Design the former that insulates a motor coil from its stator tooth and holds it there; 18,000 are needed a year. Radii are from the motor's axis. The tooth is 116 mm long and widens from 10 mm at radius 35.5 to 11 mm at 58.5, where the slot ends. Each flank has a notch 0.5 mm deep from radius 36.1 to 36.6, which then ramps out by 37.6. The former arrives from the bore, already wound, between bare neighbouring teeth that leave 26.5 mm. Later a coil 23.8 mm wide stands on each neighbouring tooth, 30° away, and must clear this one by 0.3 mm. The winding is 28 turns of 1.6 mm wire, 1.71 over its enamel, under 0.2 mm tape. Both wire ends must stand parallel to the axis at one end, 6 mm either side of the tooth's middle and 59.3 mm out. The copper runs at about 140 °C, cast in resin.

Thin walls beside copper at 140 °C call for a stiff, heat-resistant plastic: PPS with 40% glass, injection moulded. A core forms the hole for the tooth and two slides form the winding channel.

The long walls are 0.9 mm thick, to leave the slot to copper. The root flange is 24.4 mm wide, so it passes the bare teeth with 1 mm a side. The tip flange is only 13.6 mm wide, because the neighbouring coils close in there. The wire lies in three layers of 11, 9 and 8 turns.

Two latches, 40 mm long, stand at mid-length, where the walls can bow. They give by 0.4 mm and drop into the tooth's notches.

At one end two posts hold the wire ends in slots. These are 1.69 mm wide and grip the wire, 1.71 mm over its enamel, by 0.02 mm. Slots sized for the bare copper, 1.58 mm wide, would squeeze it by 0.13 mm, which can scrape the enamel or crack the stiff posts. The hole is 117 mm long at the tip, 0.5 mm longer than the stack at each end.

CAD program (CadQuery, mm):

```python
"""Wedge bobbin."""

from math import cos, radians, sin, tan
import cadquery as cq

SHEET_T = 0.5
SHEETS = 232
STACK_L = SHEET_T * SHEETS
TEETH = 12
STATOR_ID = 71
TOOTH_TIP_W, TOOTH_ROOT_W, SLOT_R = 10, 11, 58.5
LATCH_R, LATCH_DEPTH, LATCH_LAND, LATCH_RAMP, LATCH_L = 36.1, 0.5, 0.5, 1, 40
BOBBIN_WALL, BOBBIN_END_WALL, BOBBIN_PLAY, BOBBIN_END_PLAY = 0.9, 1.4, 0.1, 0.5
BOBBIN_TIP_L, BOBBIN_ROOT_L = 126, 133
BOBBIN_TIP_R, BOBBIN_ROOT_R = LATCH_R + BOBBIN_PLAY, SLOT_R - BOBBIN_PLAY
COIL_TIP_R, COIL_ROOT_R = BOBBIN_TIP_R + BOBBIN_WALL, BOBBIN_ROOT_R - BOBBIN_WALL
COIL_HALF, COIL_GAP = {"wedge": 12.2, "straight": 11.9}, 0.3  # over the wrap; wedge coils pass the bare teeth by 1.0, then straight ones go between them
WIRE_D, ENAMELLED_D = 1.6, 1.71  # bare, and over the enamel
TAIL_X = 6
TAIL_AT = 63
POST_W, POST_L, POST_H, POST_SLOT_W = 5, 6, 2.2, ENAMELLED_D - 0.02


def lean(depth, angle):
    """What a drafted wall gains over its depth."""
    return abs(depth) * tan(radians(angle))


def oblong(width, length, radius):
    return cq.Sketch().rect(width, length).vertices().fillet(radius)


TOOTH_PITCH = 360 / TEETH


def tooth_half(r):
    """Half the width of a tooth at a distance r from the axis."""
    return (TOOTH_TIP_W + (TOOTH_ROOT_W - TOOTH_TIP_W) * (r - STATOR_ID / 2) / (SLOT_R - STATOR_ID / 2)) / 2


TUBE_L = STACK_L + 2 * (BOBBIN_END_PLAY + BOBBIN_PLAY + BOBBIN_END_WALL)
SLANT_SIN, SLANT_COS = sin(radians(TOOTH_PITCH)), cos(radians(TOOTH_PITCH))


def tube_half(r):
    return tooth_half(r) + BOBBIN_PLAY + BOBBIN_WALL


def coil_half(r):
    """A wedge coil narrows toward the tooth's tip, along the side of its straight neighbour."""
    beside = (r * SLANT_SIN - COIL_HALF["straight"] - COIL_GAP) / SLANT_COS
    return min(COIL_HALF["wedge"], beside)


def bobbin_section(r):
    """The outside of the bobbin's tube at r. Z points up the tooth, Y along the stack."""
    return oblong(2 * tube_half(r), TUBE_L, BOBBIN_END_WALL)


def bobbin_blank():
    """Tube, flanges and wire posts, without the hole for the tooth."""
    tube = (
        cq.Workplane("XY", origin=(0, 0, COIL_TIP_R))
        .placeSketch(
            bobbin_section(COIL_TIP_R),
            bobbin_section(COIL_ROOT_R).moved(cq.Location(cq.Vector(0, 0, COIL_ROOT_R - COIL_TIP_R))),
        )
        .loft()
    )
    tip_flange = (
        cq.Workplane("XY", origin=(0, 0, BOBBIN_TIP_R))
        .placeSketch(oblong(2 * coil_half(BOBBIN_TIP_R), BOBBIN_TIP_L, 4))
        .extrude(BOBBIN_WALL)
    )
    root_flange = (
        cq.Workplane("XY", origin=(0, 0, COIL_ROOT_R))
        .placeSketch(oblong(2 * COIL_HALF["wedge"], BOBBIN_ROOT_L, 3))
        .extrude(BOBBIN_WALL)
    )
    posts = (
        cq.Workplane("XY", origin=(0, 0, BOBBIN_ROOT_R))
        .pushPoints([(side * TAIL_X, (POST_L - BOBBIN_ROOT_L) / 2) for side in (1, -1)])
        .rect(POST_W, POST_L)
        .extrude(POST_H)
    )
    return tube.union(tip_flange).union(root_flange).union(posts)


def bobbin_core():
    """The room for the tooth. The two latches stand at mid-length, where the long walls can bow."""
    land = LATCH_R + LATCH_LAND
    latch = [(tooth_half(r) + BOBBIN_PLAY - depth, r) for r, depth in ((BOBBIN_TIP_R, LATCH_DEPTH), (land, LATCH_DEPTH), (land + 1.2 * LATCH_RAMP, -0.2 * LATCH_DEPTH), (BOBBIN_TIP_R, -0.2))]
    depth = BOBBIN_ROOT_R - BOBBIN_TIP_R
    core = (
        cq.Workplane("XY", origin=(0, 0, BOBBIN_TIP_R))
        .rect(2 * (tooth_half(BOBBIN_TIP_R) + BOBBIN_PLAY), STACK_L + 2 * BOBBIN_END_PLAY)
        .workplane(offset=depth)
        .rect(2 * (tooth_half(BOBBIN_ROOT_R) + BOBBIN_PLAY), STACK_L + 2 * (BOBBIN_END_PLAY + lean(depth, 0.6)))
        .loft(combine=True)
    )
    for side in (1, -1):
        core = core.cut(
            cq.Workplane("XZ")
            .polyline([(side * x, z) for x, z in latch])
            .close()
            .extrude(LATCH_L / 2, both=True)
        )
    return core


def make_bobbin():
    # slots that grip the wire
    slots = (
        cq.Workplane("XY", origin=(0, 0, COIL_ROOT_R))
        .pushPoints([(side * TAIL_X, WIRE_D - TAIL_AT - POST_L / 2) for side in (1, -1)])
        .rect(POST_SLOT_W, POST_L)
        .extrude(BOBBIN_WALL + POST_H)
    )
    return bobbin_blank().cut(bobbin_core()).cut(slots)


result = make_bobbin()
```
